Two servos work one shoulder joint of a fighting robot from opposite sides, back to back on one axis. Each gets a plate on its back, and the two plates are joined.

Datum: the shaft axis on the servo's back; y away from the tail, in mm.
- Case: 32 wide, from y -32 to y 11. M2 threads at x ±13.5, y 0 and y -27.
- A pivot 5 across stands 2.4 out of the back at the datum. The two pivots must be held in line.
- The servos' backs are 5 apart.
- The joining screws have to be reached with both servos in place.
- Each servo stalls at 2.4 N m.
- The same piece for both sides of the pair; eight a year.

With 5 mm between the backs, each plate is 2.5 mm thick. A screw head on one plate would hit the other, so each plate has only two opposite screws into its servo. The plate has 4.6 mm holes at the other two spots, and the heads of its turned-round twin lie in them. One shape therefore makes the pair.

The two screws are 38.2 mm apart: 2.4 N m / 0.0382 m = 63 N each, or 13 MPa on the hole. Those holes are drilled to 2.05 mm, so that the screws bear.

A 7 mm bore takes a bush that passes through both plates and slips over both pivots. It is drilled in one jig with the screw holes, which keeps the shafts in line.

Six M2 bolts join the plates outside the cases' outline, at x ±19.5 and above the head, where a driver reaches them. PETG, printed flat and solid, with a window for weight.

CAD program (CadQuery, mm):

```python
"""Twin plate. One on the back of each shoulder roll servo; the heads of its screws lie in the other plate's large holes."""

import cadquery as cq

SERVO_PITCH = 27  # square of four M2 holes in each face
NEAR_HOLES = [(-SERVO_PITCH / 2, 0), (SERVO_PITCH / 2, 0)]
FAR_HOLES = [(x, -SERVO_PITCH) for x, _ in NEAR_HOLES]
CASE_HOLES = NEAR_HOLES + FAR_HOLES
M2 = 2.4
M2_FIT = 2.05  # drilled in a jig where a print takes a servo's torque: the screws bear on their holes, and need no friction
TWIN_T = 2.5  # each of the two plates between the shoulder roll servos
TWIN_BUSH = 7  # a bush 5 x 7 x 5 passes both, and holds the two servos' pivots in line
TWIN_BOLTS = [(s * x, y) for s in (1, -1) for x, y in ((11, 15.8), (19.5, 1), (19.5, -33))]


def both_sides(half):
    """The corners of a right half, bottom to top, followed by their mirror images."""
    return [*half, *[(-x, y) for x, y in reversed(half) if x]]


TWIN_SCREWS = [CASE_HOLES[0], CASE_HOLES[3]]

plate = (
    cq.Workplane("XY")
    .polyline(both_sides([(22.7, -36.2), (22.7, 2), (12.8, 19)]))
    .close()
    .extrude(TWIN_T)
    .edges("|Z")
    .fillet(3)
    .faces(">Z")
    .workplane(origin=(0, 0, 0))
    .hole(TWIN_BUSH)
    .pushPoints(TWIN_SCREWS)
    .hole(M2_FIT)
    .pushPoints(TWIN_BOLTS)
    .hole(M2)
    .pushPoints([(-x, y) for x, y in TWIN_SCREWS])
    .hole(4.6)
)

# lightening
window = cq.Workplane("XY").center(0, -19.5).rect(18, 24).extrude(TWIN_T).edges("|Z").fillet(4)

result = plate.cut(window)
```
